- Stands on a robot's floor plate behind its sprung bumper. It backs a return spring and holds the contact switch.
- Datum: top of the floor plate; y is the way the bumper springs out, x = 0 the middle of the sliding shoe.
- Floor plate: 9.53 mm thick, with 4.5 mm holes at y -4.5 and -12.5.
- Shoe: 14 mm high, straddles the block with a slot 9.4 mm wide. The slot's front end is at y 22 (y 25 below z 9.2) and comes 10 mm inward.
- Spring: 8 mm outside, 0.7 mm wire, axis at z 4.5, from y -1 to the shoe at y 25; 5 N, rising to 10 N.
- Switch: 6 mm thick, on the +x side over the shoe, y -9 to 11, z 18 to 28; its 3.1 mm holes lie at y -5 and 7, z 24.
- Dust and cleaning liquid get in here.
- 1,200 a year.

A mould that opens across the width would form the pegs, the overhang and the cross holes, but would need a slide for the screw's pilot. Sintered PA12 gives them all without a tool.

The block is 8.8 mm wide at the switch, but only 7.4 mm from the plate up to z 17, so the shoe passes with 1 mm on each side. Its foot ends at y -1, where a 5.6 mm peg centres the spring. From there the upper part reaches forward to y 11 at z 9.5, 1 mm above the spring. It roofs the spring and backs the whole switch. With the bumper fully in, the shoe's slot ends at y 12, still 1 mm clear.

Below, a 4.2 mm peg in one plate hole stops the block from turning far, so a single 4.2 mm thread-forming screw in the other is enough to hold it. But peg and screw each have 0.15 mm of play to a side, only 8 mm apart: the block can stand 2° askew, with its front end 0.7 mm off line. The shoe's own guides add 0.2 mm, 0.9 mm in all. At the full 8.8 mm the shoe would have only 0.3 mm on each side and could jam; the narrow part's 1 mm lets it pass. The screw's pilot is 13 mm deep, with 2 mm of plastic left on each side. Two 2.3 mm pilots run through the width for the switch's screws. The top is at z 29, just over the switch, and slopes down at the back.

The part in build123d (millimetres):

```python
"""Switch block. Pegged and screwed to the floor plate, in a shoe's tunnel; backs the spring and carries the switch"""

from build123d import *

CLEAR = {3: 3.4, 4: 4.5, 5: 5.5, 6: 6.6}
PILOT = {2.9: 2.3, 3.5: 2.8, 4.2: 3.4}  # for thread-forming screws
SHOE_H = 14
BLOCK_W, BLOCK_Y, BLOCK_H, BLOCK_PLAY, BLOCK_PEG, BLOCK_SCREW = 8.8, (-17, 11), 29, 0.3, -4.5, -12.5
SLIM_W, SLIM_H = 7.4, 17  # narrower where the shoe passes, as the block can stand askew
RETURN_D = 8
RETURN_WIRE = 0.7
RETURN_Y = (-1, 25)
RETURN_Z = 4.5
TOUCH_Y = (-9, 11)
TOUCH_SCREWS = ((-5, 7), 24)
X, Y, Z = Vector(1, 0, 0), Vector(0, 1, 0), Vector(0, 0, 1)
UPRIGHT = (Align.CENTER, Align.CENTER, Align.MIN)


def grid(us, vs):
    return [(u, v) for u in us for v in vs]


def at_x(x, spots):
    return [Vector(x, y, z) for y, z in spots]


def at_y(y, spots):
    return [Vector(x, y, z) for x, z in spots]


def at_z(z, spots=((0, 0),)):
    return [Vector(x, y, z) for x, y in spots]


def seat(point, normal=Z):
    """The place on a face: z along its normal, y as near upright as it can be."""
    across = Z.cross(Vector(normal))
    return Location(Plane(point, across if across.length > 1e-9 else X, normal))


def seats(points, normal=Z):
    return [seat(p, normal) for p in points]


def outline(points, plane=Plane.XY):
    """A face through corners (u, v), or (u, v, radius) where they are rounded."""
    face = Face(Wire.make_polygon([p[:2] for p in points]))
    for u, v, r in (p for p in points if len(p) == 3):
        face = face.fillet_2d(r, [face.vertices().sort_by_distance((u, v, 0))[0]])
    return plane * face


def bosses(points, normal, d, height):
    with Locations(*seats(points, normal)):
        Cylinder(d / 2, height, align=UPRIGHT)


def holes(points, normal, d, depth):
    """Holes from a face with that normal."""
    with Locations(*seats(points, normal)):
        Cylinder(d / 2, depth, align=(Align.CENTER, Align.CENTER, Align.MAX), mode=Mode.SUBTRACT)


touch_screws = grid(TOUCH_SCREWS[0], [TOUCH_SCREWS[1]])
TUNNEL_H, SPRING_PIN = RETURN_Z + RETURN_D / 2 + 0.7, (RETURN_D - 2 * RETURN_WIRE - 1, 4)

(back, front), roof = BLOCK_Y, TUNNEL_H + BLOCK_PLAY
with BuildPart() as stand:
    extrude(outline([(back, 0), (RETURN_Y[0], 0), (RETURN_Y[0], roof), (front, roof), (front, BLOCK_H, 1.5), (TOUCH_Y[0], BLOCK_H, 1.5), (back, SHOE_H + 2, 1.5)], Plane.YZ), BLOCK_W / 2, both=True)
    for s in (-1, 1):
        extrude(outline([(s * SLIM_W / 2, back), (s * BLOCK_W, back), (s * BLOCK_W, front), (s * SLIM_W / 2, front)]), SLIM_H, dir=Z, mode=Mode.SUBTRACT)
    bosses(at_y(RETURN_Y[0], [(0, RETURN_Z)]), Y, *SPRING_PIN)
    bosses(at_z(0, [(0, BLOCK_PEG)]), -Z, CLEAR[4] - BLOCK_PLAY, 4)
    holes(at_z(0, [(0, BLOCK_SCREW)]), -Z, PILOT[4.2], 13)
    holes(at_x(BLOCK_W / 2, touch_screws), X, PILOT[2.9], BLOCK_W)

result = stand.part
```
